A stack of disc springs presses the friction faces of a walking frame's ankle. This washer passes the nut's force to the stack. Datum: the washer's face on the springs.

- Springs: 20 mm outside, 10.2 inside, touching the washer with their outer edge; 1,320 N.
- Hinge pin: a 9.97 mm shank reaches 2.5 mm past the datum, then come a 6.2 mm neck, over which the nut can run on, and an M8 thread. The shank's end must never touch the washer, and the washer must stay centred on the shank.
- M8 lock nut, 13 mm across flats and 9.2 high, on a thread that runs from 5 to 15.9 mm past the datum.
- Springs and washer sit in a 25 mm bore, which ends 7.9 mm past the datum; the nut stands out of it.
- Damp floors, four a year.

The force arrives on a 20 mm circle and leaves under a 13 mm nut, so a thin washer would dish. This one is 5 mm thick and 24 mm across, which covers the springs' edge and leaves 0.5 mm all round in the 25 mm bore.

A cup of 10.1 mm diameter and 3.5 mm depth rides on the pin's shank and centres the washer. The shank reaches in by 2.5 mm, so 1 mm remains for tightening. Behind the cup a 1.5 mm floor with an 8.4 mm hole lets the thread through. Even if it took the whole force, it would see 1,320 / (π × 10.1 × 1.5) = 28 MPa in shear.

Stainless 303 suits the damp. All of it is turned on the bar's end in one chucking and parted off.

CAD program (CadQuery, mm):

```python
"""Ankle washer."""

import cadquery as cq

BREAK = 0.3  # lead-in of the cup
WASHER_D, WASHER_BORE, WASHER_T, WASHER_CUP_D, WASHER_CUP = 24, 8.4, 5, 10.1, 3.5  # cupped, to ride on the pin's shank

washer = (
    cq.Workplane("XY")
    .circle(WASHER_D / 2)
    .extrude(WASHER_T)
    .faces("<Z")
    .workplane()
    .cboreHole(WASHER_BORE, WASHER_CUP_D, WASHER_CUP)
    .faces("<Z")
    .edges(cq.selectors.RadiusNthSelector(0))
    .chamfer(BREAK)
)

result = washer
```
